- Spacer between a swivel caster and the plate above it, at the rear of a luggage robot.
- Datum: the caster's swivel axis, at the floor. Caster's top plate: z=99 mm, 60 × 60, four M6 clearance holes at (±24,±24), screws from below.
- Plate above: underside z=226, four M6 clearance holes at (±22,±16), screws from above.
- Worst load: 480 N down, if one caster takes the whole rear load on a 5 degree ramp just after reversing, and 290 N sideways when it skids.
- Room: 65 mm toward the battery and 55 toward a post, both along x; 40 along y.
- Wet floor below. 40 a year.

The gap is 226 − 99 = 127 mm, which is exactly 5 inches. Standard rectangular tube, 5 × 3 × 3/16 inch, laid on its side fills it without any machining of the height. A slice 64 long is sawn off, drilled and tapped.

The 4.76 wall takes M6 threads directly. Screws come from below through the caster's plate and from above through the upper plate, so no nut has to be held inside. At 64 long, 5 mm of metal stays outside the caster's threads.

Sideways, the two upright walls bend like a portal: 290 × 122 / 4 = 8,800 N mm on 242 mm³ is 37 MPa. The skid acts at the floor, 99 mm lower, so it also tips the bottom wall: 290 × 99 / 2 / 242 = 59 MPa more. Yield is 235. Zinc plating covers the inside too.

The part in CadQuery (millimetres):

```python
"""Caster stool. It stands on a rear caster's plate and carries the middle plate, beside the post that brings the load down.

The origin lies on the swivel axis, on top of the caster's plate: z=0 here is 99 above the floor."""

import cadquery as cq

STEEL_T = 4.76
STOOL_W, STOOL_H, STOOL_L, STOOL_R, STOOL_BOLTS = 76.2, 127, 64, 9.5, (22, 16)  # tube 5 x 3 x 3/16 inch
CASTER_BOLT = 24

bore = (
    cq.Workplane("XY", origin=(0, 0, STOOL_H / 2))
    .box(STOOL_W - 2 * STEEL_T, STOOL_L, STOOL_H - 2 * STEEL_T)
    .edges("|Y")
    .fillet(STOOL_R - STEEL_T)
)

result = (
    cq.Workplane("XY", origin=(0, 0, STOOL_H / 2))
    .box(STOOL_W, STOOL_L, STOOL_H)
    .edges("|Y")
    .fillet(STOOL_R)
    .cut(bore)
    .copyWorkplane(cq.Workplane("XY"))
    .rarray(2 * CASTER_BOLT, 2 * CASTER_BOLT, 2, 2)
    .circle(6 / 2)
    .cutBlind(STEEL_T)
    .copyWorkplane(cq.Workplane("XY", origin=(0, 0, STOOL_H)))
    .rarray(2 * STOOL_BOLTS[0], 2 * STOOL_BOLTS[1], 2, 2)
    .circle(6 / 2)
    .cutBlind(-STEEL_T)
)
```
